- First link of the thumb on a force feedback glove. Datum: driven axis (z); x forward, y away from the hand.
- Carried by a steel lever, 3.04 thick and centred on z = 0. Its M1.6 threads are at (0.4, 10.4) and (−1.6, 13.4); it ends 2 mm past (−6.3, 17.1).
- The drive reaches from x −36.5 to 7.5, with its top at y 7 and its upper front corner rounded to R 7 where the link passes. The link turns from +2 to −93 degrees.
- The next link pivots at (−51, 20), its face at z 1.4, and turns 73 degrees. A 113 degree groove in that face, radius 5.3 to 8.5 and 2.85 deep, must end its travel.
- The pivot's cap has a 6.5 stem with a flat at 2.75, and a 9.2 x 0.8 flange. The flat must face the hand (−y), parallel to the straight bar: the cap also sets an angle sensor in the next link.
- A lead of four 0.45 mm cores crosses that pivot.
- A glued strip closes the side at z 1.
- A tie passes through link and strip along z, in a 5.5 x 2.2 slot at (−15.7, 18.6).
- Torque 0.34 N m from the motor, and up to 1.6 N m when a wearer pulls against a stop. 200 a year.

A curved bar with pockets, 200 a year, suits printed PA12. From the lever the bar bends back on a 15 mm radius and runs straight to the pivot, so that the straight part passes more than 7 mm above the drive.

It is 7.5 mm deep and 5 mm thick, with the lever bedded in a pocket in its open side. There, 1.6 N m would bring the nylon alone near its strength; the steel lever shares it.

The hub is 19 mm across. Its cap seat is broached 0.04 mm under the stem, with a matching flat, so the cap cannot turn. Round it lies a ring-shaped pocket, 2.3 mm deep, where the lead stands on edge, 1.8 mm high, and winds like a clock spring as the joint turns.

A lug 40 degrees wide rises 2.6 mm and enters the next link's groove: 113 − 40 leaves the 73 degrees. A groove takes the lead on from the hub, and a small tongue locates the strip.

The model, in CadQuery:

```python
"""Thumb root link."""

import math
import cadquery as cq

PLAY = 0.25  # round whatever lies or moves in an unmachined nylon pocket
LEVER_THICK = 3.04
LEVER_WIDTH = 4
LEVER_HUB_R = 2.75
LEVER_TAIL = 6  # a lever runs on past its second screw
THUMB_HEEL, HEEL_R = 25, 7.6  # angle and radius of the heel by which the thumb's lever meets its stop that much sooner
HUB_R, HUB_BLEND_R = 9.5, 3
LINK_HALF, LINK_FACE, LINK_ROUND = 4, 1, 2.5  # a root link lies from -4 to 1, its strip from 1 to 4
LEAD_IN = 0.3  # chamfer at the mouth of a bore
KEY_TURN = 90  # of the flat in a root link: it keeps the wiper in the middle of its track
CAP_D = 9.2
CAP_THICK = 0.8
STEM_D = 6.5
STEM_FLAT = 2.75
DISC_D = 17
NYLON_PRESS = 0.04  # of what is pressed into a link
CAP_SEAT_Z = CAP_THICK - LINK_HALF
STOP_ANGLE, STOP_AT, STOP_HEIGHT = 40, 135, 2.6  # stop lug and its groove in the arch hub
SLACK_R = (4.4, 8.7)
SPIRAL_R = (5.9, 8.25)
GROOVE, GROOVE_Z = 1.6, (-1.3, 3)  # a root link's wire way
TONGUE = (30.5, 34.5)  # locates the strip
TIE_SLOT, HUB_LUG = (5.5, 2.2), (28, 72)
SENSOR_R = 6

START, HEADING = (2, 3.7), 90  # of the root link's centre line
BEND_R, BEND_ANGLE, STRAIGHT = 15, 88, 38.5  # its stretches: a bend to the left, then a length
DEPTH = 7.5
FOOT = 8.7  # along the centre line: the middle of its round end,
SCREWS = (7, 10.6)  # its two screws,
SLOT = 26.3  # its tie slot,
STRIP_GAP = 16.5  # and how far before the hub its strip ends
GROOVE_OFFSET = -2.05  # offset of the wire groove
BEND = (40, 113)  # the outer link's angle to the root link's X axis at the two stops

BEND_LENGTH = BEND_R * math.radians(BEND_ANGLE)
TOTAL = BEND_LENGTH + STRAIGHT


def polar(radius, angle, about=(0, 0)):
    return about[0] + radius * math.cos(math.radians(angle)), about[1] + radius * math.sin(math.radians(angle))


def level(z, at=(0, 0), heading=0):
    """A horizontal workplane at a height, with its X axis along a heading."""
    return cq.Workplane(cq.Plane((*at, z), (*polar(1, heading), 0), (0, 0, 1)))


def figure(plane, *steps):
    """A closed outline: each step is the next corner, or a point on an arc and that arc's end."""
    outline = plane.moveTo(*steps[0])
    for step in steps[1:]:
        outline = outline.threePointArc(*step) if isinstance(step[0], tuple) else outline.lineTo(*step)
    return outline.close()


def sector(plane, inner, outer, start, end):
    middle = (start + end) / 2
    return figure(
        plane,
        polar(inner, start),
        polar(outer, start),
        (polar(outer, middle), polar(outer, end)),
        polar(inner, end),
        (polar(inner, middle), polar(inner, start)),
    )


def flatted(plane, diameter, flat):
    """A circle with a flat on +X, that far from its centre."""
    half = math.sqrt(diameter**2 / 4 - flat**2)
    return figure(plane, (flat, -half), (flat, half), ((-diameter / 2, 0), (flat, -half)))


def turned(at, *profile):
    """Revolves a profile of (radius, z) about Z."""
    return figure(cq.Workplane("XZ", origin=(*at, 0)), *profile).revolve(360, (0, 0), (0, 1))


def heading_at(distance):
    return HEADING + min(math.degrees(distance / BEND_R), BEND_ANGLE)


def along(distance, left=0):
    """Point at a distance along the root link's centre line, or to the left of it."""
    heading = heading_at(distance)
    centre = polar(BEND_R, HEADING + 90, START)
    return polar(max(distance - BEND_LENGTH, 0), heading, polar(BEND_R - left, heading - 90, centre))


def band(z, start, end, right, left):
    """A ribbon beside the root link's centre line."""
    marks = [start, *([BEND_LENGTH] if start < BEND_LENGTH < end else []), end]

    def edge(ends, offset):
        return [
            (along((a + b) / 2, offset), along(b, offset)) if (a + b) / 2 < BEND_LENGTH else along(b, offset)
            for a, b in zip(ends, ends[1:])
        ]

    return figure(level(z), along(start, right), *edge(marks, right), along(end, left), *edge(marks[::-1], left))


def lever_pocket(play):
    half, knee, end = LEVER_WIDTH / 2 + play, SCREWS[0] - 2, SCREWS[1] + LEVER_TAIL
    bottom, height = -LEVER_THICK / 2, LINK_FACE + LEVER_THICK / 2
    x, y = along(knee)
    reach, heading = math.hypot(x, y), math.degrees(math.atan2(y, x))
    heel = (
        level(bottom, heading=heading - THUMB_HEEL)
        .center(HEEL_R, 0)
        .rect(2 * HEEL_R, 2 * half)
        .extrude(height)
        .intersect(level(bottom).circle(HEEL_R).extrude(height))
    )
    return (
        level(bottom)
        .circle(LEVER_HUB_R)
        .extrude(height)
        .union(level(bottom, (x / 2, y / 2), heading).slot2D(reach + 2 * half, 2 * half).extrude(height))
        .union(band(bottom, knee, end, -half, half).extrude(height))
        .union(level(bottom, along(end)).circle(half).extrude(height))
        .union(heel)
    )


def rounded_bar(end):
    """The root link's bar, with its round foot; the edge toward the drive is rounded at the back."""
    half = DEPTH / 2
    marks = [cq.Vertex.makeVertex(*along(distance, half), -LINK_HALF) for distance in (FOOT, end - 1)]
    foot = figure(
        level(-LINK_HALF, along(FOOT), heading_at(FOOT)),
        (0, -half - 0.01),
        ((-half, 0), (0, half + 0.01)),
        (0, 2 * half),
        (-3 * half, 2 * half),
        (-3 * half, -2 * half),
        (0, -2 * half),
    ).extrude(2 * LINK_HALF)
    return (
        band(-LINK_HALF, FOOT - half - 0.5, end, -half, half)
        .extrude(LINK_FACE + LINK_HALF)
        .edges()
        .filter(lambda edge: any(edge.distance(mark) < 0.01 for mark in marks))
        .fillet(LINK_ROUND)
        .cut(foot)
    )


def hub_blend(side):
    """The fillet between the root link's bar and its hub."""
    offset = side * (DEPTH / 2 + HUB_BLEND_R)
    start = TOTAL - math.sqrt((HUB_R + HUB_BLEND_R) ** 2 - offset**2)
    centre, radius = along(start, offset), HUB_BLEND_R + 0.02  # it runs out just under both faces
    pole = radius + LINK_ROUND, LINK_ROUND - LINK_HALF
    hollow = turned(
        centre,
        (0, -LINK_HALF),
        polar(LINK_ROUND, -90, pole),
        (polar(LINK_ROUND, -135, pole), polar(LINK_ROUND, 180, pole)),
        (radius, LINK_FACE),
        (0, LINK_FACE),
    )
    return figure(level(-LINK_HALF), centre, along(start), along(TOTAL)).extrude(LINK_FACE + LINK_HALF).cut(hollow)


hub = along(TOTAL)
stop_lug = STOP_AT + sum(BEND) / 2  # the angle of the lug in the root link's hub
lug = (stop_lug - STOP_ANGLE / 2, stop_lug + STOP_ANGLE / 2)
thick = LINK_FACE + LINK_HALF
groove_depth = LINK_FACE - GROOVE_Z[0]

boss = level(-LINK_HALF, hub).circle(HUB_R).extrude(thick).edges("<Z").fillet(LINK_ROUND)
part = rounded_bar(TOTAL - 3).union(boss)
for side in (1, -1):
    part = part.union(hub_blend(side))
part = part.union(
    sector(level(LINK_ROUND - LINK_HALF, hub), HUB_R - 2, HUB_R + 1.8, *HUB_LUG).extrude(thick - LINK_ROUND)
)

# The flatted hole for a cap's stem, and the recess for its flange
bore = STEM_D - NYLON_PRESS
key = level(-LINK_HALF, hub, heading_at(TOTAL) + KEY_TURN)
part = (
    part.cut(flatted(key, bore, STEM_FLAT - NYLON_PRESS / 2).extrude(thick))
    .cut(level(-LINK_HALF, hub).circle(CAP_D / 2 + PLAY).extrude(CAP_THICK))
    .cut(
        turned(
            hub,
            (0, CAP_SEAT_Z),
            (bore / 2 + LEAD_IN, CAP_SEAT_Z),
            (bore / 2, CAP_SEAT_Z + LEAD_IN),
            (0, CAP_SEAT_Z + LEAD_IN),
        )
    )
)

slack = (
    level(GROOVE_Z[0], hub)
    .circle(SLACK_R[1])
    .circle(SLACK_R[0])
    .extrude(groove_depth)
    .cut(sector(level(GROOVE_Z[0], hub), SENSOR_R + 0.4, HUB_R, *lug).extrude(groove_depth))
)
part = part.cut(slack).union(
    sector(level(LINK_FACE, hub), SENSOR_R + 0.4, DISC_D / 2 - PLAY, *lug).extrude(STOP_HEIGHT)
)

right, left = GROOVE_OFFSET - GROOVE / 2, GROOVE_OFFSET + GROOVE / 2
flare = along(TOTAL - SPIRAL_R[1], GROOVE_OFFSET - GROOVE / 4)
part = (
    part.cut(band(GROOVE_Z[0], TOTAL - STRIP_GAP - 10, TOTAL - SPIRAL_R[0], right, left).extrude(groove_depth))
    .cut(level(GROOVE_Z[0], flare).circle(0.75 * GROOVE).extrude(groove_depth))  # its mouth is flared toward the clock spring
    .union(band(LINK_FACE, *TONGUE, right + PLAY, left - PLAY).extrude(0.5))
    .cut(lever_pocket(PLAY))  # the waxed lever is bedded in epoxy: it has no play, and still draws out
)

tie_slot = (
    level(-LINK_HALF, along(SLOT), heading_at(SLOT))
    .center(0, 0.2)
    .rect(*TIE_SLOT)
    .extrude(2 * LINK_HALF)
    .edges("|Z")
    .fillet(0.5)
)
part = part.cut(tie_slot)

for distance in SCREWS:
    screw = level(-LINK_HALF, along(distance))
    part = part.cut(screw.circle(1).extrude(LINK_HALF))
    part = part.cut(level(-LINK_HALF, along(distance)).circle(1.8).extrude(0.5))

result = part
```
